Four of these hold the floor plate of a small indoor robot under its main deck, with 84 mm between the two facing sheet surfaces. An M3 screw enters each end on the post's axis, through 2 mm of sheet, and reaches 6 mm past the surface. The rear wheels can push the floor sideways with 15 N, shared by the four; 40 are needed a year.

The post sets the distance between two plates and must stand square on both. I turn it from 6061 aluminium bar, 8 mm in diameter, and face it to 84 mm so that it touches both sheets.

Each end is drilled 10.5 mm deep and tapped M3 for 8 mm. The screw uses 6 mm of that, two diameters, which is enough thread in aluminium.

Each post takes about 3.8 N of side force. Held at both ends, it sees 3.8 N × 42 mm = 160 N mm. On the drilled section that is about 3 MPa. The diameter is therefore set by the seat: 8 mm leaves 2.5 mm of metal round the thread and a broad face on the sheet.

The outer edges have 0.3 mm chamfers, so no burr lifts the post off the plate. Both ends are alike, and it cannot be fitted the wrong way round.

CAD program (CadQuery, mm):

```python
"""Long post."""

import cadquery as cq

FLOOR_Z = 22
DECK_Z = 108
SHEET = 2
FLOOR_TOP = FLOOR_Z + SHEET
POST_D, POST_EDGE, POST_THREAD_L, POST_DRILL_L = 8, 0.3, 8, 10.5
LONG_POST_L = DECK_Z - FLOOR_TOP
length = LONG_POST_L

result = (
    cq.Workplane("XY")
    .circle(POST_D / 2)
    .extrude(length)
    .edges("%CIRCLE")
    .chamfer(POST_EDGE)
    .faces(">Z")
    .workplane()
    .cboreHole(2.5, 3, POST_THREAD_L, depth=POST_DRILL_L)  # M3
    .faces("<Z")
    .workplane()
    .cboreHole(2.5, 3, POST_THREAD_L, depth=POST_DRILL_L)
)
```
